The housing of a motor controller that hangs on a conveyor frame is split into a plastic base and cover, and this seal must keep the joint tight to IP65 from -10 to 40 °C with only four M5 screws, at (±101, ±101.5) mm from the housing's middle, to close it. It lies in a groove in the base whose middle line is a rectangle of 215.2 x 217.2 mm, stepped in at each corner to x ±93 and y ±94.5 to pass inside the screws, with radii of 5 mm on outer corners and 8 mm on inner ones. The groove is 3.5 mm deep, 2.4 mm wide at its mouth and 2.28 mm at its floor, a tongue on the cover, 1.5 mm wide, enters it by 1.35 mm, and 10,000 seals are needed a year.

Four corner screws have to close some 830 mm of joint, so the seal must be soft: closed-cell EPDM foam. With the cover shut, 3.5 - 1.35 = 2.15 mm is left under the tongue, and a height of 3 mm gives 28% of squeeze.

Solid rubber of this section would not do. It would fill 2.2 x 3 = 6.6 mm², while groove and tongue leave about 6.3 mm², so the housing could not close. Foam gives up its own volume.

At 2.2 mm wide the strip drops into the groove without force, and the walls keep it upright. Its top stays 0.5 mm below the base's rim, so the closing cover cannot pinch it between the two rims.

It is cut from 3 mm sheet on a steel-rule die as one closed ring, so there is no butt joint to leak. The ring follows the groove inside the screws, and needs no screw holes.

The part in FreeCAD (millimetres):

```python
"""Cover gasket."""

import math
import FreeCAD as App
import Part
from FreeCAD import Vector

SEAL_HALF, SEAL_NOTCH = (107.6, 108.6), (93, 94.5)  # the gasket passes inside the corner screws
SEAL_R, SEAL_NOTCH_R = 5, 8
GASKET, GASKET_HEIGHT = 2.2, 3  # foam, squeezed by 28%: soft enough for four corner screws
QUADRANTS = [(1, 1), (-1, 1), (-1, -1), (1, -1)]


def rounded(points, grow=0.0):
    """A face through corners (x, y, radius), listed anticlockwise, and grown all round."""
    bends = []
    for before, (x, y, radius), after in zip(points[-1:] + points[:-1], points, points[1:] + points[:1]):
        come = Vector(x - before[0], y - before[1], 0).normalize()
        go = Vector(after[0] - x, after[1] - y, 0).normalize()
        corner = Vector(x, y, 0) + Vector(come.y + go.y, -come.x - go.x, 0) * (grow / (1 + come.dot(go)))
        turn = math.atan2(come.cross(go).z, come.dot(go))
        radius += grow if turn > 0 else -grow
        reach, inset = radius * math.tan(abs(turn) / 2), radius / math.cos(turn / 2) - radius
        bends.append((corner - come * reach, corner + (go - come).normalize() * inset, corner + go * reach))
    edges = []
    for bend, following in zip(bends, bends[1:] + bends[:1]):
        edges.append(Part.Arc(*bend).toShape())
        edges.append(Part.LineSegment(bend[2], following[0]).toShape())
    return Part.Face(Part.Wire(edges))


def fourfold(quarter):
    """The upper right quarter of an outline, continued all round."""
    return [(sx * x, sy * y, r) for sx, sy in QUADRANTS for x, y, r in quarter[:: sx * sy]]


def seal_line(grow):
    (x, y), (notch_x, notch_y) = ([v + grow for v in place] for place in (SEAL_HALF, SEAL_NOTCH))
    return fourfold([(x, notch_y, SEAL_R + grow), (notch_x, notch_y, SEAL_NOTCH_R - grow), (notch_x, y, SEAL_R + grow)])


SEAL_LINE = seal_line(0)

height = Vector(0, 0, GASKET_HEIGHT)
outer = rounded(SEAL_LINE, GASKET / 2).extrude(height)
inner = rounded(SEAL_LINE, -GASKET / 2).extrude(height)
gasket = outer.cut(inner)

result = gasket
Part.show(result)
```
